The lift of a small router table hangs on four posts. This piece ties their lower ends together and supports the foot of the lift screw. Datum: router axis and this piece's top face; y points rearward.

- Posts 9.94 mm across at x ±35, y ±31 mm, their ends 2 mm below the top face. Each takes an M5 × 12 button-head screw from below, head 9.5 × 2.75 mm, with 9 mm in the post.
- Foot bush at x 0, y 41 mm: shank 8.04 mm across and 7 mm long, collar 11.5 mm across on the top face. It brings 30 N down.
- The 65 mm router barrel moves through freely. At full height the router body widens 16.5 mm below the top face.
- Everything passes a bench opening of 150 × 140 mm.
- Dry workshop, constant vibration. 1,500 a year.

One thickness of 6061 plate, 8 mm, does the whole job: 2 mm of seat for the posts, 3 mm clamped by each screw and 3 mm of recess that hides its head. It is milled and bored, with the seats in one set-up because they place the posts, then anodised black.

The bore is 70 mm, 2.5 mm clear of the barrel all round. The outline is 112 mm wide and 90 mm deep, with a lug of 10 mm radius at the rear for the foot bush.

The screw's thrust bends the rear bar between two posts 70 mm apart. Beside the bush hole about 8 × 8 mm of metal remains, so 30 × 70 / 4 over 85 mm³ gives about 6 MPa.

The posts have 0.06 mm of play in their seats, and can settle by no more than that before tightening. The 5.5 mm holes only keep the screws from hindering it. There is also a spare 6.5 mm hole at the front.

The model, in CadQuery:

```python
"""Ring. Here z = 0 is the underside; the brief's datum, the top face, is at z = 8."""

import cadquery as cq

EDGE = 0.4  # edge break
CLEAR = {4: 4.5, 5: 5.5, 6: 6.6}


def corners(x, y):
    return [(-x, -y), (x, -y), (-x, y), (x, y)]


SCREW_Y = 41
POST_X, POST_Y = 35, 31
POSTS = corners(POST_X, POST_Y)
LIFT_L, LIFT_W, LIFT_FLAT, LIFT_T = 112, 90, 80, 8
LUG_R, BLEND_R = 10, 5.5  # rear lug round the lift screw
RING_BORE, SPARE_D, SPARE_Y = 70, 6.5, -40
RECESS_D, RECESS_DEPTH = 10, 3  # for ISO 7380 M5 heads
POST_D, POST_SEAT = 10, 2  # each post stands in bored seats in ring and table
POST_THREAD = 5
FOOT_SEAT_D = 8


def lift_outline():
    """The plate's outline: two flats, two arcs and a lug."""
    x, y = LIFT_FLAT / 2, LIFT_W / 2
    lug = cq.Workplane("XY").center(0, SCREW_Y).circle(LUG_R).extrude(LIFT_T)
    return (
        cq.Workplane("XY")
        .moveTo(-x, -y)
        .lineTo(x, -y)
        .threePointArc((LIFT_L / 2, 0), (x, y))
        .lineTo(-x, y)
        .threePointArc((-LIFT_L / 2, 0), (-x, -y))
        .close()
        .extrude(LIFT_T)
        .union(lug)
        .edges("|Z")
        .edges(cq.selectors.BoxSelector((-LUG_R, y - 1, 0), (LUG_R, y + 1, LIFT_T)))
        .fillet(BLEND_R)
    )


ring = (
    lift_outline()
    .faces(">Z")
    .workplane(origin=(0, 0, LIFT_T))
    .hole(RING_BORE)
    .pushPoints([(0, SPARE_Y)])
    .hole(SPARE_D)
    .pushPoints([(0, SCREW_Y)])
    .hole(FOOT_SEAT_D)
)
ring = ring.faces("|Z").edges().chamfer(EDGE)
ring = (
    ring.faces("<Z")
    .workplane(origin=(0, 0, 0))
    .pushPoints(POSTS)
    .cboreHole(CLEAR[POST_THREAD], RECESS_D, RECESS_DEPTH)
)
ring = (
    ring.faces(">Z")
    .workplane(origin=(0, 0, LIFT_T))
    .pushPoints(POSTS)
    .circle(POST_D / 2)
    .cutBlind(-POST_SEAT)
)

result = ring
```
